The visible cover of a 125 A tap-off box, IP54, also carries its switch blades and breaker window. Keep it under 1.1 kg; 4,000 a year.

Positions are x/y from the middle of the case's front wall, seen from inside; z runs inward from the lid's outer face. The case is 198x404. Its rim, at z 5.3, squeezes a 6 mm foam seal 202.2 wide, which the lid must place.

Hinge: 4 mm pins at y 417, z 13, in ears between x 98.3 and 100.8 each side; the lid opens past 180°. Closing: M6 bolt at 0/15, and up to 150 N by hand. It should take a sealing wire.

Switch cap: four 7.2 mm bosses pass through at ±28/62 and ±28/163. Window frame: pressed-in M4 studs at ±65/215 and ±65/325. Flap: 156 wide, y 229.5 to 306, latching under the lid's edge at y 229; its trunnions reach x ±82 at y 304 and must be trapped. Earth strap: pressed-in M5 stud at -30/360.

This is a large, shallow cover with many openings, so I fold it from sheet: 1.2 mm DC01 steel, turret punched, welded at the corners and powder coated, with the earth point masked. About 0.1 m² x 1.2 mm x 7.85 gives 0.94 kg; 2 mm would give 1.6 kg.

The lid is 205 mm wide with a 20 mm skirt. The skirt overlaps the case by 14.7 mm, places the foam with 0.2 mm to spare on each side, and carries the hinge pins. Their 4.2 mm holes are drilled after folding, so that they line up. The rear skirt is cut back to 190 mm and swings between the hinge ears with 3.3 mm on each side.

The window opening is 157 x 82 mm. That clears the flap by 0.5 mm a side, yet covers the last 3.5 mm of each trunnion and traps it. Holes of 7.5 mm pass the cap's bosses. The front skirt has a 4 mm hole for the sealing wire and two of 6 mm near its ends.

CAD program (CadQuery, mm):

```python
"""Lid."""

import cadquery as cq

SHEET = 1.2
RELIEF = 3
SEAM = 0.2
EDGE_BREAK = 0.3  # the rims and corners of case and lid are brushed
CASE_L = 404
LID_W, LID_FRONT, SKIRT = 205, -3.5, 20
SKIRT_HOLES = [(-91.5, 6, 6), (0, 13, 4), (91.5, 6, 6)]  # x, z, diameter
PIVOT_Y = CASE_L + 13
PIVOT_Z = 13
PIVOT_D = 4
LID_REAR, PIVOT_HOLE, HINGE_W = PIVOT_Y + 5 + SHEET, PIVOT_D + 0.2, 190
EAR_GAP = (LID_W - HINGE_W) / 2 - SHEET
BOLT_Y = 15
M6_HOLE = 6.6
STRAP_LID = (-30, 360)
CAP_SCREWS = [(x, y) for x in (-28, 28) for y in (62, 163)]
OPENING_W = 157
OPENING_L = 82
FRAME_STUDS = [(x, y) for x in (-65, 65) for y in (-55, 55)]
RAIL_Y = 270
UP = (True, True, False)


def bent(plane, span, height, t):
    """Section of a strip bent into a U, with an inside radius of t."""
    side = span / 2
    return (
        cq.Workplane(plane)
        .moveTo(-side, height)
        .vLineTo(2 * t)
        .tangentArcPoint((-side + 2 * t, 0), relative=False)
        .hLineTo(side - 2 * t)
        .tangentArcPoint((side, 2 * t), relative=False)
        .vLineTo(height)
        .hLineTo(side - t)
        .vLineTo(2 * t)
        .tangentArcPoint((side - 2 * t, t), relative=False)
        .hLineTo(-side + 2 * t)
        .tangentArcPoint((-side + t, 2 * t), relative=False)
        .vLineTo(height)
        .close()
    )


def tray(width, front, rear, height):
    """Folded tray, open to +z; its side walls lap the end walls."""
    # Corners that meet are welded shut, reliefs too; the welds are left out
    length, t = rear - front, SHEET
    walls = cq.Workplane("XY", origin=(0, 0, RELIEF))
    sides = walls.rarray(width - t, 1, 2, 1).box(t, length, height - RELIEF, centered=UP)
    ends = walls.rarray(1, length - t, 1, 2).box(
        width - 2 * (t + SEAM), t, height - RELIEF, centered=UP
    )
    return (
        bent("XZ", width, height, t)
        .extrude(length / 2 - RELIEF, both=True)
        .union(bent("YZ", length, height, t).extrude(width / 2 - RELIEF, both=True))
        .union(sides)
        .union(ends)
        .translate((0, (front + rear) / 2, 0))
    )


finished = True

lid = tray(LID_W, LID_FRONT, LID_REAR, SKIRT)

# the rear skirt swings between the hinge's ears
lid = lid.cut(
    cq.Workplane("XY", origin=(0, LID_REAR, RELIEF))
    .rarray(HINGE_W + EAR_GAP, 1, 2, 1)
    .box(EAR_GAP, 2 * SHEET, SKIRT, centered=UP)
)

lid = lid.cut(
    cq.Workplane("XY", origin=(0, RAIL_Y, 0))
    .rect(OPENING_W, OPENING_L)
    .pushPoints(FRAME_STUDS)
    .circle(2)
    .extrude(SHEET)
)
for d, places in ((7.5, CAP_SCREWS), (M6_HOLE, [(0, BOLT_Y)]), (5, [STRAP_LID])):
    lid = lid.cut(cq.Workplane("XY").pushPoints(places).circle(d / 2).extrude(SHEET))

if finished:
    # The cut edges that a hand meets: the rim and the four upright corners
    lid = lid.edges("(|Z and (<X or >X)) or >Z").chamfer(EDGE_BREAK)
    for x, z, d in SKIRT_HOLES:
        lid = lid.cut(
            cq.Workplane("XZ", origin=(0, LID_FRONT, 0))
            .moveTo(x, z)
            .circle(d / 2)
            .extrude(-SHEET)
        )
    lid = lid.cut(
        cq.Workplane("YZ")
        .moveTo(PIVOT_Y, PIVOT_Z)
        .circle(PIVOT_HOLE / 2)
        .extrude(LID_W, both=True)
    )

result = lid
```
